Two lithium cells keep a robot's encoders counting while its power is off. They must sit firmly on the inside of a steel door and be easy to change one at a time.

- Cells: Ø14.5 x 50.5 mm, side by side, axes parallel and 24 mm apart.
- Each has a lead that leaves at one end, the same end for both.
- Fixing: a single M3 thread in the flat door, midway between the cells, 4.6 mm deep.
- The whole must pass an opening that leaves 50 x 66 mm for it, centred on the screw.
- The cells' cases must not be shorted or scratched.
- It rides in the fixed base, so it sees only handling and light vibration.
- 300 a year.

The holder touches live cells, so it is made of acetal, which insulates and doesn't scratch them. At 300 a year I mill it from plate and avoid a mould.

It is a block of 46 x 60 x 17 mm with two pockets open toward the door, which shuts the cells in. Each pocket is 14.8 mm wide and deep and 52 mm long. That leaves 0.3 mm in all across the cell and 1.5 mm along it, so the screw clamps the block and never crushes a cell.

The acetal doesn't cover the side toward the door. With the block alone, the cells would lie there on steel, with only their thin sleeves and the door's paint between, and their cases could be shorted or scratched. So the block goes on a sheet of self-adhesive polyester film, 0.2 mm thick with its glue and 46 x 60 mm, with a 3.4 mm hole for the screw. It is stuck to the door, so that it stays there when a cell is changed. The film lies under block and cells alike, so the play stays the same.

The web between the pockets is 9.2 mm wide and holds the 3.4 mm screw hole. The outer walls are 3.6 mm and the roof 2.2 mm. A 6 mm notch at the same end of each pocket lets the lead out. An M3 x 20 screw passes block and film and reaches 2.8 mm into the door, enough for cells this light.

The part in CadQuery (millimetres):

```python
"""Cell clamp. Its two pockets open toward z = 0 and shut the cells in against the door; the leads leave by the notches."""

import cadquery as cq

CLEARANCE = {3: 3.4, 4: 4.5, 5: 5.5, 6: 6.6, 8: 9, 10: 11, 12: 13.5}

CELL = (14.5, 50.5)
CELL_GAP = 24
CELL_CLAMP = (46, 60, 17)  # it lies on 0.2 mm of polyester film, which is stuck to the door and isn't drawn
CELL_ROOM = CELL[0] + 0.3
CELL_POCKET = (CELL_ROOM, CELL[1] + 1.5)
CELL_NOTCH = (CELL[1] / 2 - 4, CELL_CLAMP[1] / 2 + 5)  # from y, to y

pockets = (
    cq.Workplane("XY")
    .rarray(CELL_GAP, 1, 2, 1)
    .rect(*CELL_POCKET)
    .extrude(CELL_ROOM)
    .edges("|Z")
    .fillet(1.5)
)

notches = (
    cq.Workplane("XY", origin=(0, sum(CELL_NOTCH) / 2, 0))
    .rarray(CELL_GAP, 1, 2, 1)
    .rect(6, CELL_NOTCH[1] - CELL_NOTCH[0])
    .extrude(CELL_CLAMP[2])
    .edges("|Z")
    .fillet(2)
)

clamp = (
    cq.Workplane("XY")
    .box(*CELL_CLAMP, centered=(True, True, False))
    .edges("|Z")
    .fillet(3)
    .faces("<Z")
    .workplane()
    .hole(CLEARANCE[3])
    .cut(pockets)
    .cut(notches)
)

result = clamp
```
